- Mounts a camera on the tail of a robot's neck tilt servo.
- Datum: the servo's output axis, z; its tail points to -y and ends at y = -39.1.
- Servo ledges at z = ±14.5. Free M2 threads in both, at x = ±8.5, y = -36.3. A raised cover on each ledge ends at y = -33.1.
- A fork that carries the servo stands at z = ±21.5.
- Camera: 62 g with lens, its foot square to y. M2.5 threads at x = ±6, z = ±7. The lens axis is 21.5 mm above the foot.
- The camera can be screwed on before the servo is fitted.
- Load: a knock of 40 N on the lens, at which the servo gives way.
- Number needed: two a year.

The four threads lie at the very end of the tail, so the part is a short channel that caps it: two flanges on the ledges and a web for the camera's foot. It is laser-cut from 1.52 mm 5052-H32 and folded twice at a tight radius.

The flanges stop at y = -33.5, which is 0.4 mm short of the raised covers. With their screw heads they reach 18.2 mm from the middle, inside the fork.

The web stands 6 mm off the tail. The camera's screws enter from inside, and their 2.5 mm heads need that gap. A 40 N knock at the lens gives 1.3 N m at the end screws. Shared by two pairs 17 mm apart, that is about 37 N a screw. A width of 28 mm leaves metal outside every hole.

The model, in build123d:

```python
"""Camera frame. A channel over the tilt servo's tail, in the servo's coordinates."""

from collections import namedtuple
from build123d import *

THIN = 1.52  # thickness of the sheet
FOLD_PLAY = 0.15  # a side, between a folded channel and the servo that it slides over; its screws spring it shut
CLEAR = {2: 2.2, 2.5: 2.7, 3: 3.2}  # clearance hole by thread
CORNER = 2
THROUGH = 250  # length of a cut that passes a whole piece
Servo = namedtuple("Servo", "name half nose tail ledge cover face horn circle screw row holes end")
SMALL = Servo("Small", 17.8, 11.5, 39.1, 14.5, 17.75, 21.5, 22, 16, 2, 15, (2, -15, -32), 8.5)  # Dynamixel RX-28
END_INSET = 2.8  # end holes from the tail
COVER_INSET = 6  # raised cover from the tail
COVER_PLAY = 0.4  # between a bracket and horn or cover
CAMERA_GAP, CAMERA_FRAME_HALF = 6, 14
CAMERA_SCREWS = [(x, y) for x in (-7, 7) for y in (-6, 6)]


def strip(t, *points, radius=None):
    """Section of a folded strip: one face runs through the points, and the metal lies to its right."""
    radius = radius or t
    face = [Vector(p) for p in points]
    ways = [(b - a).normalized() for a, b in zip(face, face[1:])]
    rights = [Vector(w.Y, -w.X) for w in ways]
    back = [p + (m + n) * (t / (1 + m.dot(n))) for p, m, n in zip(face, rights[:1] + rights, rights + rights[-1:])]
    with BuildSketch() as section:
        Polygon(*face, *reversed(back), align=None)
        for k in range(1, len(face) - 1):
            inside, outside = (face[k], back[k]) if ways[k - 1].cross(ways[k]).Z > 0 else (back[k], face[k])
            fillet(section.vertices().sort_by_distance(inside)[0], radius)
            fillet(section.vertices().sort_by_distance(outside)[0], radius + t)
    return section.sketch


def end_spots(servo):
    return [(x * servo.end, END_INSET - servo.tail) for x in (-1, 1)]


def holes(plane, spots, d, depth=THROUGH):
    """Holes square to a plane: right through, or so deep."""
    with Locations(plane), Locations(*spots):
        Hole(d / 2, depth)


edge, web, flange = COVER_INSET - SMALL.tail - COVER_PLAY, -SMALL.tail - CAMERA_GAP, SMALL.ledge + FOLD_PLAY
with BuildPart() as frame:
    extrude(Plane.YZ * strip(THIN, (edge, flange), (web, flange), (web, -flange), (edge, -flange)), CAMERA_FRAME_HALF, both=True)
    fillet(frame.edges().filter_by(Axis.Z).group_by(Axis.Y)[-1], CORNER)
    holes(Plane.XY, end_spots(SMALL), CLEAR[2])
    holes(Plane.XZ, [(y, x) for x, y in CAMERA_SCREWS], CLEAR[2.5])

result = frame.part
```
